The electric screwdriver of a small assembly robot stands on this part, and the nozzle that holds the screw hangs beneath it. Nozzle and bit must share one axis; the bit has only 0.2 mm of play on each side in the nozzle.

Origin: the bit's axis at the driver's seat, y rearward, z up.

- Driver: 65 mm square, about 1.2 kg, 21 mm pilot reaching down, M4 threads at (±24, ±24).
- Slide plate: stands on the seat level from y = 39.8 to 52.5, with M4 threads in its lower edge at x = 0 and ±25, y = 46.1.
- Nozzle hanger: 25 mm wide, underneath, from y = 14.5 to 32.5. M4 threads at (±6, 28), 4.02 mm dowel holes at (±8, 19).
- From below, a shock absorber's pin, a proximity sensor and a stop screw meet the part at y = 46.1, at x = -32, -19 and 17.

Loads: 30 N up at the bit, or about 120 N if it jams; 3 N m of torque at most. 200 a year.

Everything depends on one axis, so the driver's 21.04 mm bore and the two dowel holes of the hanger are made in one holding. No adjustment is then needed between bit and nozzle.

The part is a plain plate of 6061, 74 x 87.5 mm and 9.53 mm thick, milled and anodised. Strength is no issue: 120 N on a 40 mm lever gives about 4 MPa at the slide plate. The thickness is there for the screws: heads sunk by 4.5 mm leave 5 mm of metal under them.

Screws for driver and slide plate come from below. Those for the hanger come from above, sunk so that the driver sits flat over them. The dowel holes go right through, so the pins can be pressed in from above until they stand out below. The stop screw lands on solid metal between two of the sunk heads.

CAD program (CadQuery, mm):

```python
"""Shelf."""

import cadquery as cq

SIDES = (-1, 1)
PLATE_10 = 9.53
PLATE_13 = 12.7
CLEAR = {3: 3.4, 4: 4.5, 5: 5.5, 6: 6.6, 8: 9}
COUNTERBORE = {3: 6.5, 4: 8}
LEAD_IN = 0.3
DOWEL_D = 4
DOWEL_FIT = 0.02
GUIDE = {12: dict(rail_h=8, pitch=25, every=2, w=27, l=34.7, h=13, gap=3, holes=(20, 15), x=27.5, y=27),
         15: dict(rail_h=10, pitch=40, every=1, w=32, l=42.1, h=16, gap=4, holes=(25, 20), x=29, y=22.5)}
TOOL_BACK = 78
TOOL_FRONT = TOOL_BACK - PLATE_10
SLIDE_BACK = TOOL_FRONT - GUIDE[15]["h"]
FEED_Y = SLIDE_BACK - PLATE_13 / 2
SHELF_HALF, SHELF_FRONT, SHELF_SCREW_X = 37, -35, (-25, 0, 25)
DRIVER_NOSE = 21
DRIVER_SCREW = 24
HANGER_SCREW = (6, 28)
HANGER_DOWEL = (8, 19)


def four(u, v):
    return [(a * u, b * v) for a in SIDES for b in SIDES]


HANGER_SCREWS, HANGER_DOWELS = ([(s * x, y) for s in SIDES] for x, y in (HANGER_SCREW, HANGER_DOWEL))


def make_shelf():
    """The driver's pilot and the hanger's dowels are bored in one holding, which puts the nozzle on the bit's axis."""
    bored = (
        cq.Workplane("XY")
        .moveTo(0, (SHELF_FRONT + SLIDE_BACK) / 2)
        .rect(2 * SHELF_HALF, SLIDE_BACK - SHELF_FRONT)
        .extrude(-PLATE_10)
        .edges("|Z").fillet(2)
        .pushPoints([(0, 0)]).hole(DRIVER_NOSE + 0.04)
        .pushPoints(HANGER_DOWELS).hole(DOWEL_D - DOWEL_FIT)
        .faces(">Z").edges("%CIRCLE").filter(lambda e: e.IsClosed())
        .chamfer(LEAD_IN)
    )
    screws = four(DRIVER_SCREW, DRIVER_SCREW) + [(x, FEED_Y) for x in SHELF_SCREW_X]
    return (
        bored
        .pushPoints(HANGER_SCREWS).cboreHole(CLEAR[4], COUNTERBORE[4], 4.5)
        .pushPoints(screws).hole(CLEAR[4])
        .copyWorkplane(cq.Workplane("XY", origin=(0, 0, -PLATE_10)))
        .pushPoints(screws).circle(COUNTERBORE[4] / 2).cutBlind(4.5)
    )


result = make_shelf()
```
